One spray nozzle hangs under the middle of the drone, below a flat bracket. Design the piece that holds it; 200 a year.

Use the bracket's underside as datum height and the aircraft's centre plane as x = 0. Two M5 screws come up from below at x ±20 mm, through this piece and the bracket, into the tank. Their places scatter by a few tenths because the tank is moulded, and their heads are 9.5 mm across.

The nozzle has a flat upright lug, 8 mm thick and 14 wide. Its rear face lies 13 mm forward of the screws' line. An M3 bolt crosses it fore and aft, 5 mm below the bracket, with a head 5.5 mm across on the rear side. At 10 mm below the bracket the lug ends in a wider shoulder.

Nozzle and hoses weigh well under 200 g. Everything gets wet with spray.

Two flat faces at a right angle are all that this needs, so it is a 56 mm length of stock aluminium angle, 20 x 10 x 2 mm, sawn and drilled in a jig. There is no bend to set and no tool to pay for.

The long leg lies against the bracket. Its holes are 13 mm behind the lug's face and 6.6 mm wide, which gives the M5 screws 0.8 mm of play each way for the tank's scatter. The length leaves 8 mm of metal beyond each hole's centre.

The short leg points down behind the lug, and ends at its shoulder, 10 mm down. The 3.2 mm bolt hole is halfway, at 5. There the bolt's head just fits in the angle, 0.25 mm clear of the long leg. With so light a nozzle, 2 mm of 6061 is plenty.

The model, in build123d:

```python
"""Nozzle hanger, drawn upside down: z runs down from the bracket's underside, and y aft from the rear face of the nozzle's lug.
Its long leg lies on z = 0, against the bracket; the nozzle's lug is bolted to the short one."""

from build123d import *

CROSS_HOLE = 3.2
CLEAR = {2.5: 2.9, 3: 3.4, 4: 4.5, 5: 5.5, 6: 6.6}
INSERT_HOLE = CLEAR[6]
BRACKET_KEEL = [(-20, 7), (20, 7)]
NOZZLE_LUG_T = 8
NOZZLE_TOP = -11.5
NOZZLE_BOLT_Z = -16.5
HANGER, HANGER_L = (20, 10, 2), 56  # a length of angle carries the middle nozzle
MIDDLE_NOZZLE_Y = -10
UP = (Align.CENTER, Align.CENTER, Align.MIN)
CUT = Mode.SUBTRACT


def outline(points, plane=Plane.XY, rounds=()):
    """A polygon on a plane; rounds: (corner, radius) pairs."""
    with BuildSketch(plane) as sketch:
        Polygon(*points, align=None)
        for corner, radius in rounds:
            fillet(sketch.vertices().sort_by_distance((*corner, 0))[0], radius)
    return sketch.sketch


def rod(d, start, end, mode=Mode.ADD):
    run = Vector(end) - Vector(start)
    with Locations(Plane(origin=start, z_dir=run)):
        Cylinder(d / 2, run.length, align=UP, mode=mode)


def bore(d, start, end):
    rod(d, start, end, CUT)


def holes(d, places, z0, z1):
    with Locations([(x, y, min(z0, z1)) for x, y in places]):
        Cylinder(d / 2, abs(z1 - z0), align=UP, mode=CUT)


HANGER_Y = MIDDLE_NOZZLE_Y + NOZZLE_LUG_T / 2
HANGER_BOLT = NOZZLE_TOP - NOZZLE_BOLT_Z
HANGER_SCREWS = [(-x, y - HANGER_Y) for x, y in BRACKET_KEEL]

long, short, wall = HANGER
with BuildPart() as hanger:
    extrude(outline([(0, 0), (long, 0), (long, wall), (wall, wall), (wall, short), (0, short)], Plane.YZ), HANGER_L / 2, both=True)
    holes(INSERT_HOLE, HANGER_SCREWS, 0, wall)
    bore(CROSS_HOLE, (0, 0, HANGER_BOLT), (0, wall, HANGER_BOLT))

result = hanger.part
```
